We need a holder that puts a cooling fan on a printer's heat sink and sends its air through the fins. The user must be able to pull it off by hand.

Datum: the sink's axis, at the underside of the lowest fin; z up, y toward the fan. The eight fins are 25 mm in diameter and 1.25 thick with 2.5 gaps, and with the gap over the top one they take up z = 0 to 30. The fan is 30 x 30 x 10, with holes on a 24 mm square for 2.9 mm tapping screws, and weighs 8 g.

A heater block at up to 275 °C lies below z = −2.5. At y = 24.5, z = 27.5, screw ends leave 31 mm of free width. The head shakes in use, so the holder must not creep along the sink. Yearly need: 1,500.

Springy jaws, an air duct and screw holes in one light piece make this a moulding. Polycarbonate is tough enough to be clipped on and off.

The bore is moulded at 24.5 mm for 25 mm fins, so the jaws stay pressed on. They grip to 4 mm past the axis, where the mouth is 23 mm wide, and each must spread about 1 mm to pass the fins. A 2.2 mm rib on each jaw enters a 2.5 mm gap and keeps the height.

The body is 30 mm wide and high, like the fan, and passes between the screw ends. A 26 mm round duct narrows toward the fins. One slide in the mould forms the fan's face, the duct and four 2.3 mm screw holes. The outside has 0.6° of draft from the middle.

The lower edge ends 2.4 mm above the heater block. Whether it stays firm there must be tested.

The part in build123d (millimetres):

```python
"""Shroud. Clips over the fins; a rib on each jaw lies between two fins and keeps its height.
Here z = 0 is the middle of the body, 14.9 above the underside of the lowest fin."""

import math
from build123d import *

SINK_D = 25
FIN_GAP = 2.5
FAN = 30
FAN_HOLES = 24
FAN_FACE = 16
SHROUD_WRAP = 4
DUCT_D = 26
DRAFT = 0.6
SHROUD_BORE = 24.5  # as moulded: the fins spread its jaws
DOWN = (Align.CENTER, Align.CENTER, Align.MAX)


def both(x, y):
    return [(-x, y), (x, y)]


def shroud_core():
    """The air duct and the fan's screw holes, which one slide forms."""
    face = Plane((0, FAN_FACE, 0), x_dir=(1, 0, 0), z_dir=(0, -1, 0))
    with BuildPart() as core:
        with BuildSketch(face):
            Circle(DUCT_D / 2)
        extrude(amount=FAN_FACE - 2.5, taper=4)
        with BuildSketch(face):
            with GridLocations(FAN_HOLES, FAN_HOLES, 2, 2):
                Circle(2.3 / 2)
        extrude(amount=7.5)
    return core.part


def shroud_body():
    """Its bore touches the fins at the back."""
    jaw, tip = math.sqrt((SHROUD_BORE / 2) ** 2 - (SHROUD_WRAP + (SINK_D - SHROUD_BORE) / 2) ** 2), -SHROUD_WRAP - 2
    with BuildPart() as body:
        with BuildSketch():
            with BuildLine():
                Polyline((jaw, -SHROUD_WRAP), (jaw + 1, tip), (FAN / 2 - 1, tip), (FAN / 2, 0), (FAN / 2, FAN_FACE + 1), (0, FAN_FACE + 1))
                RadiusArc((0, SINK_D / 2), (jaw, -SHROUD_WRAP), SHROUD_BORE / 2)
                mirror(about=Plane.YZ)
            make_face()
        extrude(amount=FAN / 2, both=True, taper=DRAFT)
        with Locations((0, FAN_FACE, 0)):
            Box(2 * FAN, 5, 2 * FAN, align=(Align.CENTER, Align.MIN, Align.CENTER), mode=Mode.SUBTRACT)
    return body.part


with BuildPart() as shroud:
    add(shroud_body())
    add(shroud_core(), mode=Mode.SUBTRACT)
    with Locations(*both(SINK_D / 2 - 0.2, -1.5)):
        Box(2, 3, FIN_GAP - 0.3, align=DOWN)

result = shroud.part
```
